- Job: the right side wall of a sprayer drone's flat box frame. It holds two plates apart and carries shear between them.
- Datum: middle of the wall's outer face; x toward the tail, y up.
- Plates: inner faces at y ±27. Their holes lie 6.5 mm in from the outer face.
- Lower plate, never removed: 3.1 mm holes at x ±183, ±100 and −36. An M4 screw for a post below passes at x 36, driven from above before the upper plate goes on.
- Upper plate, removable: M3 screws from above at x ±25, ±75, ±135, ±183.
- Clamp blocks fill both corners. Their faces start at x ±199 at the outer face and slant to ±191 at 12 mm in.
- Bulkhead tabs, 48 mm high, lie flat on the inside from x ±114 to ±133, bonded to the wall. The button at x −125 passes through one of them.
- At y 8 it carries an aerial with an M6 stud (x −83) and two buttons with 8 mm threads (x −105, −125).
- Load: 196 N of vertical shear.
- Spray and wash water. 50 a year.

The wall has to tie two plates together, leave one removable and stay clear of the slanted corner clamps. A channel does this in one piece: 1 mm 5052-H32, cut flat by laser with every hole, then bent twice on the brake. 5052 takes the 1 mm inside radius.

The web is 394 mm long. The flanges are 12 mm wide and mitred by 7.5 mm at each end to follow the clamps, with about 0.4 mm to spare at the closest point. Their flat part leaves room for a 6.3 mm clinch nut on the 6.5 mm hole line. The upper flange has 4.2 mm holes for these nuts, so the top plate screws on from outside. The lower flange has 3.1 mm rivet holes.

At x 36 the lower flange has a 4.5 mm hole for the post's screw, and the upper one a 5 mm hole for the key.

Shear is no problem. At a button hole 45.6 mm of web remain: 196 / 45.6 = 4.3 MPa.

The part in build123d (millimetres):

```python
"""Right wall."""

from functools import cache
from build123d import *

SIDES = (-1, 1)
CLEAR = {3: 3.4, 4: 4.5, 5: 5.5, 6: 6.6}
ARM_Z = 335
FRAME_GAP = 54
HALF_WIDTH = 130
THIN, THIN_BEND = 1, 1  # the sheet's thickness and its inside bend radius
WALL_Y = HALF_WIDTH - 3
SIDE_WALL = (394, 7.5)
FLANGE = 12
FLANGE_LINE = 6.5
RIVET_HOLE = 3.1
WALL_NUT_HOLE = 4.2
KEY_WAY = 5
SIDE_SCREWS = (-183, -135, -75, -25, 25, 75, 135, 183)
SIDE_RIVETS = (-183, -100, 36, 100, 183)  # x toward the nose, as for the buttons, the aerial and the post; side_faces turns it toward the tail
BUTTON_X = (105, 125)
BUTTON_HOLE = 8.4
AERIAL_X = 83
FITTING_Z = 343
REAR_POST = (-36, WALL_Y - FLANGE_LINE)


def thin_bend(plane, corner, ways, legs):
    """The section of a square bend in thin sheet: its inner faces meet at corner, and its legs run from there along the plane's x and y, the ways given."""
    align = tuple(Align.MIN if w > 0 else Align.MAX for w in ways)
    with BuildSketch(plane) as section:
        for grow, mode in ((THIN, Mode.ADD), (0, Mode.SUBTRACT)):
            with Locations(tuple(c - w * grow for c, w in zip(corner, ways))):
                RectangleRounded(2 * legs[0] + 8, 2 * legs[1] + 8, THIN_BEND + grow, align=align, mode=mode)
        with Locations(tuple(c - w * THIN for c, w in zip(corner, ways))):
            Rectangle(legs[0] + THIN, legs[1] + THIN, align=align, mode=Mode.INTERSECT)
    return section.sketch


BEND_ROOM = THIN + THIN_BEND
WEB_HEIGHT = FRAME_GAP - 2 * BEND_ROOM


def flange(length, mitre, holes):
    with BuildSketch() as face:
        Polygon((-length / 2, BEND_ROOM), (length / 2, BEND_ROOM), (length / 2 - mitre, FLANGE), (mitre - length / 2, FLANGE), align=None)
        for x, d in holes:
            with Locations((x, FLANGE_LINE)):
                Circle(d / 2, mode=Mode.SUBTRACT)
    return face.sketch


def web(length, holes, height=WEB_HEIGHT):
    with BuildSketch() as face:
        Rectangle(length, height)
        for place, d in holes:
            with Locations(place):
                Circle(d / 2, mode=Mode.SUBTRACT)
    return face.sketch


def channel_wall(face, bottom, top):
    with BuildPart() as wall:
        extrude(face, THIN, dir=(0, 0, 1))
        for j, leg in zip(SIDES, (bottom, top)):
            extrude(thin_bend(Plane.YZ, (j * (FRAME_GAP / 2 - THIN), THIN), (-j, 1), (THIN_BEND, THIN_BEND)), leg.bounding_box().max.X, both=True)
            extrude(Plane.XZ.offset(-j * FRAME_GAP / 2) * leg, THIN, dir=(0, -j, 0))
    return wall.part


def side_faces(hand, fittings=()):
    """Web, bottom flange and top flange; hand is 1 on the left. A key reaches the rear post's screw through the top flange."""
    post = hand * REAR_POST[0]
    return (web(SIDE_WALL[0], [((hand * x, FITTING_Z - ARM_Z), d) for x, d in fittings]),
            flange(*SIDE_WALL, [*[(hand * x, RIVET_HOLE) for x in SIDE_RIVETS], (post, CLEAR[4])]), flange(*SIDE_WALL, [*[(x, WALL_NUT_HOLE) for x in SIDE_SCREWS], (post, KEY_WAY)]))


def right_faces():
    return side_faces(-1, [(AERIAL_X, CLEAR[6]), *[(x, BUTTON_HOLE) for x in BUTTON_X]])


@cache
def make_right_wall():
    return channel_wall(*right_faces())


result = make_right_wall()
```
